Needed: 2,000 a year of the wall that closes the left of a welded stove firebox and the left of its front, up to the loading opening. From the centre line, front face and hearth, its outside lies 304 mm left; it stands on a base at 4 mm, meets a top plate at 535 mm and a back plate 498 mm behind the front. The opening's edge is 206 mm left between heights 190 and 413 mm; above and below that, other front plates end at 223 mm.

A latch pivots 230 mm left and 296 mm up. Its tongue, 36 mm wide and reaching 42 mm, enters pointing at the opening, then turns up and pulls on the back of the front, which is 5 mm thick there. A 1.2 mm hook, 18 mm high, enters at 264.4 mm left between heights 59 and 77 mm. Combustion air enters below a floor at 100 mm, opposite a 120 x 60 mm inlet centred 282 mm back and 47 mm up. The wall must hold smoke in.

Wall and front are one piece of 5 mm S235, laser-cut and bent once, so the firebox's front corner has no weld to leak. The inside radius is 6 mm, just over one thickness. The piece is 531 mm high and fills the space between base and top plate.

The front return reaches to 206 mm beside the opening and is cut back to 223 mm above and below, where the other front plates are butt-welded in.

A notch 34 mm deep and 50 mm high in the opening's edge lets the 36 mm tongue through. When the tongue turns up, its last 16 mm bears on solid plate above the notch. The hook has a 5 x 20 mm slot, which leaves room to lift it in and drop it. The air hole repeats the 120 x 60 mm inlet, with 8 mm corners, so that a duct from outside can feed straight through.

CAD program (FreeCAD, mm):

```python
"""Left side. z = 0 is its foot on the base, 4 mm above the hearth."""

import math

import FreeCAD as App
import Part
from FreeCAD import Vector

PLATE = 5
PANEL = 1.2
BASE_T = 4
BOX_X = 304
BOX_R = 6
BACK_Y = 498
TOP_Z = 535
WALL_H = TOP_Z - BASE_T
SEAM_X = 223
MOUTH_X = 206
MOUTH_Z = 190
MOUTH_H = 223
DOOR_Z = 292
LATCH_X = -230
LATCH_Z = 4
HUB_R = 8
NOTCH_Z = (-24, 26)
KNOCKOUT_Y, KNOCKOUT_Z, KNOCKOUT_L, KNOCKOUT_H = 282, 47, 120, 60  # fresh-air inlet
COVER_X = 265
HOOK_Z = 58

bend = BOX_R + PLATE
mid_outer = bend - bend * math.sqrt(0.5)
mid_inner = bend - BOX_R * math.sqrt(0.5)
p1 = Vector(-BOX_X, BACK_Y, 0)
p2 = Vector(-BOX_X, bend, 0)
p3 = Vector(-BOX_X + bend, 0, 0)
p4 = Vector(-MOUTH_X, 0, 0)
p5 = Vector(-MOUTH_X, PLATE, 0)
p6 = Vector(-BOX_X + bend, PLATE, 0)
p7 = Vector(-BOX_X + PLATE, bend, 0)
p8 = Vector(-BOX_X + PLATE, BACK_Y, 0)
profile = [
    Part.LineSegment(p1, p2),
    Part.Arc(p2, Vector(-BOX_X + mid_outer, mid_outer, 0), p3),
    Part.LineSegment(p3, p4),
    Part.LineSegment(p4, p5),
    Part.LineSegment(p5, p6),
    Part.Arc(p6, Vector(-BOX_X + mid_inner, mid_inner, 0), p7),
    Part.LineSegment(p7, p8),
    Part.LineSegment(p8, p1),
]
wall = Part.Face(Part.Wire([g.toShape() for g in profile])).extrude(Vector(0, 0, WALL_H))

header_z = MOUTH_Z + MOUTH_H - BASE_T
openings = [
    # the sill and the header are let in here
    Part.makeBox(SEAM_X, PLATE, MOUTH_Z - BASE_T, Vector(-SEAM_X, 0, 0)),
    Part.makeBox(SEAM_X, PLATE, WALL_H - header_z, Vector(-SEAM_X, 0, header_z)),
    # for the blower's hook
    Part.makeBox(
        PLATE, PLATE, 20,
        Vector(-(COVER_X - PANEL / 2) - PLATE / 2, 0, HOOK_Z - BASE_T),
    ),
]

z = DOOR_Z + LATCH_Z - BASE_T
notch_x = LATCH_X - HUB_R - 2
notch = Part.makeBox(
    -notch_x, PLATE, NOTCH_Z[1] - NOTCH_Z[0], Vector(notch_x, 0, z + NOTCH_Z[0])
)
notch = notch.makeFillet(
    6, [e for e in notch.Edges if abs(e.Vertexes[0].Y - e.Vertexes[1].Y) > 1e-6]
)  # lets the latch in

knockout = Part.makeBox(
    BOX_X, KNOCKOUT_L, KNOCKOUT_H,
    Vector(-BOX_X, KNOCKOUT_Y - KNOCKOUT_L / 2, KNOCKOUT_Z - BASE_T - KNOCKOUT_H / 2),
)
knockout = knockout.makeFillet(
    8, [e for e in knockout.Edges if abs(e.Vertexes[0].X - e.Vertexes[1].X) > 1e-6]
)  # combustion air inlet

result = wall
for tool in openings + [notch, knockout]:
    result = result.cut(tool)
result = result.removeSplitter()
Part.show(result)
```
